Needed: 1,000 a year of the piece that connects a robot's upper arm tube to its elbow joint. Heights are from the joint's face, toward the tube.

- The joint's face is Ø115 with a bore Ø90, 10 mm deep. Twelve M5 hexagon screws stand loose in it on a 101 mm circle; washers Ø10 × 1, heads 3.5 mm high. They stay in place while the part is fitted.
- Midway between two screws, a lock screw's Ø4 point reaches 3 mm into the bore, 6.5 mm below the face.
- The tube is Ø115 with a Ø110.6 bore, chamfered 0.5 mm at the mouth, and its end lies at 10 mm. It is bonded in a jig.
- The 10 mm gap between face and tube must admit a spanner 3.5 mm thick, then a rubber band.
- Wires with their plugs need a Ø60 passage.
- Peak bending moment 230 N m; IP67, with a 1.5 mm cord O-ring in the bore.

Tube and joint have the same outside diameter, so this part can hide completely: the tube's own end forms one side of the gap. It is turned from thick-walled 6061 tube and slotted on a mill.

The spigot is Ø89.9 × 9 with an O-ring groove and a slot for the lock screw. The plate is 3.5 mm thick. Its twelve notches pass over the washers, and a 12° twist takes the slots under the heads.

Above the plate a neck of Ø88 leaves 5.7 mm: 1 mm for the washers and 4.7 mm for the spanner. A narrow ledge of Ø111.4 just before the tube gives the band its second seat. It is too narrow to stop the tube, so the jig sets the length.

The sleeve is Ø110.4 × 25, with 0.1 mm of glue all round. The Ø80 bore widens inside to Ø105.4, which saves weight. The plate is stressed most: 4 × 230 / (12 × 0.101) = 759 N at the outermost screw, 6.5 mm from the neck, gives 759 × 6.5 / 47 = 105 MPa in a 23 × 3.5 mm strip.

The part in build123d (millimetres):

```python
"""Elbow fitting."""

import math
from build123d import *

PITCH = {2: 0.4, 3: 0.5, 4: 0.7, 5: 0.8, 6: 1.0}
CLEARANCE = {3: 3.4, 4: 4.5, 5: 5.5}
CAPTIVE_WASHER = {4: (8, 0.8), 5: (10, 1)}  # ISO 10673, hardened: outside and thickness
LEAD_IN = 0.5
SLIP = 0.04
TWIST_PLAY = 0.1
GLUE_GAP = 0.2
RIM_SLANT = 15
CAP_WALL = 2
BAND_THICK = 1.8
BAND_LEDGE = 0.8
SPIGOT = 9
CORD, GROOVE_DEEP, GROOVE_FROM, GROOVE_TO = 1.5, 1.15, 1.2, 3.2  # O-ring on each spigot
SEAL_SUNK = 2
INPUT_SEAL = 4
HUB_WEB = 2
BEARING_WIDE = 7
PLATE_SPIGOT = 1.5
PLATE_RIM = 6
PLATE_BOSS = 8
NOSE_GAP = 1
TUBE_SEAT_LONG = 6
TUBE_BEARING_WIDE = 4
OLDHAM_WALL = 1.5
OLDHAM_RING = 3
SUPPORT_SEAT = (7, 0.5)
RING_COLLAR = 3.3
READ_GAP = 0.5
READ_HEAD = (6, 8, 3.5)
FERRULE = 5
LOCK_BACK = 6.5
LOCK_DOG = 4
DOG_LONG = 3
LOCK_SLOT = SPIGOT - LOCK_BACK + LOCK_DOG / 2 + 0.3


class Module:
    """The sizes of one size of joint module, and the levels along its axis that follow from them."""

    def __init__(self, **sizes):
        self.__dict__.update(sizes)
        self.r = self.d / 2
        self.port_r = self.r - 0.5
        self.plate_r = self.port_r - BAND_THICK
        self.neck_r = self.pilot / 2 - 1  # so deep that the wrench swings past the next flat
        self.twist = 360 / self.bolts * 0.4  # turn that takes the slots under the screw heads
        self.lock_angle = -180 / self.bolts
        self.rim_top = self.rim + self.r * math.tan(math.radians(RIM_SLANT))
        self.gear_face = -self.mouth + self.seal_wide
        self.seal_floor = self.gear_face + SEAL_SUNK
        self.flange_ring_level = self.gear_face + self.flange_groove[1] / 2
        self.race_face = self.gear_face + self.spline_wide
        self.hat_face = self.race_face + self.race_wide
        self.gear_seat = self.hat_face + self.hat_thick
        self.gear_thread = self.gear_screw - self.race_wide - self.hat_thick + 2 * PITCH[self.gear_m]
        self.hub_from, self.cam_back = self.gear_face + self.hub_sunk, self.race_face + OLDHAM_WALL
        self.hub_to = self.cam_back + OLDHAM_RING + OLDHAM_WALL
        self.web = self.gear_face - self.web_thick
        self.nose, self.hub_start = self.gear_face - INPUT_SEAL, self.gear_face + 0.6
        self.tube_shoulder = self.nose - NOSE_GAP
        self.tube_foot = self.tube_shoulder - TUBE_SEAT_LONG
        self.motor_floor = self.gear_seat + self.bulkhead
        self.front_bearing = self.motor_floor - BEARING_WIDE
        self.input_seal = self.front_bearing - INPUT_SEAL - 0.5
        self.hub_end = self.input_seal - HUB_WEB
        self.pocket_floor = self.gear_seat + self.screw_ring
        self.stack_from = self.motor_floor + 1.5 + self.coil_end
        self.coil_floor = self.motor_floor + self.coil_end / 8
        self.stack_to = self.stack_from + self.stack
        self.deck = self.stack_to + self.coil_end + 3
        self.rear_bearing = self.deck - PLATE_SPIGOT
        self.rear_r = self.cap_circle / 2 + 3
        self.lead_r = self.stator_d / 2 - self.yoke - 1
        self.post_foot = self.deck + PLATE_RIM
        self.brake_foot = self.deck + PLATE_BOSS
        self.brake_top = self.brake_foot + self.brake_high
        self.brake_circle = self.brake_d - 2 * self.small_m - 1
        self.brake_seat = self.brake_foot + self.brake_screw - 1.5 * self.small_m - 0.5
        self.board = self.post_foot + self.board_post
        self.brake_back = self.brake_top - 0.5
        self.support_foot = self.brake_back - SUPPORT_SEAT[1]
        self.code_face = self.board - READ_HEAD[2] - READ_GAP
        self.sleeve_foot = self.brake_foot + self.brake_high / 2
        self.shaft_end, self.sleeve_top = self.brake_top - 0.5, self.brake_top + TUBE_BEARING_WIDE
        self.tube_end = self.code_face + RING_COLLAR
        self.cap_seat = self.post_foot + self.cap_post + CAP_WALL
        self.tube_seat, self.tube_bore = self.tube_d - 1, self.tube_d - 3
        self.hub_bore, self.rotor_seat = self.journal - 1, self.journal + 3
        self.nose_d, self.sleeve_seat, self.ring_seat = self.journal - 3, self.tube_bearing_d - 1, self.hub_bore + 3
        self.output_track = self.tube_d / 2 + 5.5
        self.tie_from = self.terminal_front + FERRULE + self.tie_behind
        self.motor_track = self.output_track + 8


MEDIUM = Module(  # axis 3
    name="Elbow", d=116, port=72, mouth=65, face=77, rim=48, top=84, band=10,
    cap_r=55.5, cap_edge=6, cap_screws=4, cap_circle=100, notch=5, seam=True,
    wall=3.3, bulkhead=6, screw_ring=12.5, ribs=6, rib_wide=9, rib_circle=97, port_hub=16,
    wire_way=14, wire_notch=16, outlet_r=29, terminal_front=5.3, terminal_high=5.1, saddle=2.8, tie_behind=4,
    bolts=12, bolt_m=5, bolt_long=14, bolt_circle=101, plate=3.5, pilot=90, lock_long=16, web_thick=8,
    gear=25, ratio=100, gear_d=110, spline_d=85, cup_d=63, spline_wide=10, race_wide=20.5, hat_thick=3.5, hub_sunk=3.8,
    gear_m=4, gear_screws=12, gear_screw=30, gear_circle=102, out_screws=16, out_screw=25, out_circle=77,
    seal_in=100, seal_out=112, seal_wide=5, journal=25, bearing=6805, bearing_d=37, input_seal_d=33, nose_seal_d=30, shaft_bore=19,
    flange_ring=(67, CORD), flange_groove=(2, GROOVE_DEEP), washer_free=2, preload=34,
    tube_d=18, tube_bearing=6703, tube_bearing_d=23, heat_bridge=True, stage_back=27, stage_pitch=13.5,
    stator_d=82, stator_bore=48, stack=25, coil_end=6, yoke=3.5, watts=600, motor_nm=1.9, shrink=0.09, lead_angle=120,
    brake_d=68, brake_high=17, brake_screw=16, release_screw=10, brake_nm=1.9, small_m=4, rear_screw=12,
    board_d=100, board_circle=84, board_post=30, cap_post=45, rated=140, peak=204, speed=237, motor_amps=15, bus_amps=4, brake_ohms=380,
    grams=dict(outer=510, inner=330, spline=170, flex=130, wave=140, wave_hub=19, oldham=11, stator=560, rotor=170, brake=290, disc=16, hub=19, bearing=22, seal=16, ring=26))
UPPER_TUBE = 115
UPPER_WALL = 2.5
LAP = 25
LAP_WALL = 2.5
LAP_SKIM = 0.3
ELBOW_FITTING = MEDIUM.band
UPPER_LAP = UPPER_TUBE - 2 * (UPPER_WALL - LAP_SKIM) - GLUE_GAP


def polar(r, angle, z=0):
    return Vector(r * math.cos(math.radians(angle)), r * math.sin(math.radians(angle)), z)


def half_section(corners):
    """The sketch of a round piece. A corner is (r, z), (r, z, "C", chamfer) or (r, z, "R", radius)."""
    with BuildSketch(mode=Mode.PRIVATE) as sketch:
        with BuildLine():
            Polyline(*[c[:2] for c in corners], close=True)
        make_face()
        for r, z, kind, size in (c for c in corners if len(c) == 4):
            (chamfer if kind == "C" else fillet)(sketch.vertices().sort_by_distance((r, z, 0))[0], size)
    return sketch.sketch


def revolved(corners, mode=Mode.ADD, on=Plane.XY):
    revolve(on.location * (Plane.XZ * half_section(corners)), Axis(on.origin, on.z_dir), mode=mode)


def spigot_corners(j, z=0, long=SPIGOT):
    """The outside of a coupling's slotted half: spigot, O-ring groove and plate, up to the neck."""
    r, root = (j.pilot - TWIST_PLAY) / 2, j.pilot / 2 - GROOVE_DEEP
    return [(r, z - long, "C", LEAD_IN), (r, z - GROOVE_TO), (root, z - GROOVE_TO), (root, z - GROOVE_FROM), (r, z - GROOVE_FROM), (r, z),
            (j.plate_r, z), (j.plate_r, z + j.plate), (j.neck_r, z + j.plate)]


def head_pass(j):
    """The width of the notches that pass over the hexagon heads and their washers."""
    return CAPTIVE_WASHER[j.bolt_m][0] + 0.8


def lock_slot_end(j, through):
    """The radius at which the round end of the lock screw's slot has its centre; in a fitting the slot runs through the spigot's wall."""
    return j.pilot / 2 - DOG_LONG - LOCK_DOG * through


def bayonet_slots(j, z=0, through=True):
    """Notches for the screw heads, each with a slot along the pitch circle, and in the spigot the slot by which the lock screw clocks the coupling."""
    r = j.bolt_circle / 2
    with BuildSketch(Plane.XY.offset(z), mode=Mode.PRIVATE) as slots:
        for k in range(j.bolts):
            angle = 360 / j.bolts * k
            SlotArc(Edge.make_three_point_arc(polar(r, angle), polar(r, angle + j.twist / 2), polar(r, angle + j.twist)), CLEARANCE[j.bolt_m])
        with PolarLocations(r + 4, j.bolts, j.twist):
            SlotCenterToCenter(8, head_pass(j))
    extrude(slots.sketch, j.plate, dir=(0, 0, 1), mode=Mode.SUBTRACT)
    with BuildSketch(Plane.XY.offset(z - SPIGOT), mode=Mode.PRIVATE) as lock:
        with PolarLocations(lock_slot_end(j, through) + 4, 1, j.lock_angle):
            SlotCenterToCenter(8, LOCK_DOG + SLIP)
    extrude(lock.sketch, LOCK_SLOT, dir=(0, 0, 1), mode=Mode.SUBTRACT)


def fitting_corners(j):
    """The slotted half of a coupling on a tube's fitting, with the ledge under the band."""
    return [*spigot_corners(j), (j.neck_r, j.band - BAND_LEDGE), (j.plate_r, j.band - BAND_LEDGE), (j.plate_r, j.band)]


def lap_corners(d, z):
    """The sleeve that is bonded into a tube, from its shoulder at z round to its bore."""
    return [(d / 2, z), (d / 2, z + LAP, "C", 1), (d / 2 - LAP_WALL, z + LAP, "C", LEAD_IN)]


def elbow_fitting_section():
    j, bore = MEDIUM, MEDIUM.pilot / 2 - 5
    return [(bore, -SPIGOT, "C", LEAD_IN), *fitting_corners(j), *lap_corners(UPPER_LAP, ELBOW_FITTING), (UPPER_LAP / 2 - LAP_WALL, j.band + 9), (bore, j.band + 3)]


with BuildPart() as fitting:
    revolved(elbow_fitting_section())
    bayonet_slots(MEDIUM)

result = fitting.part
```
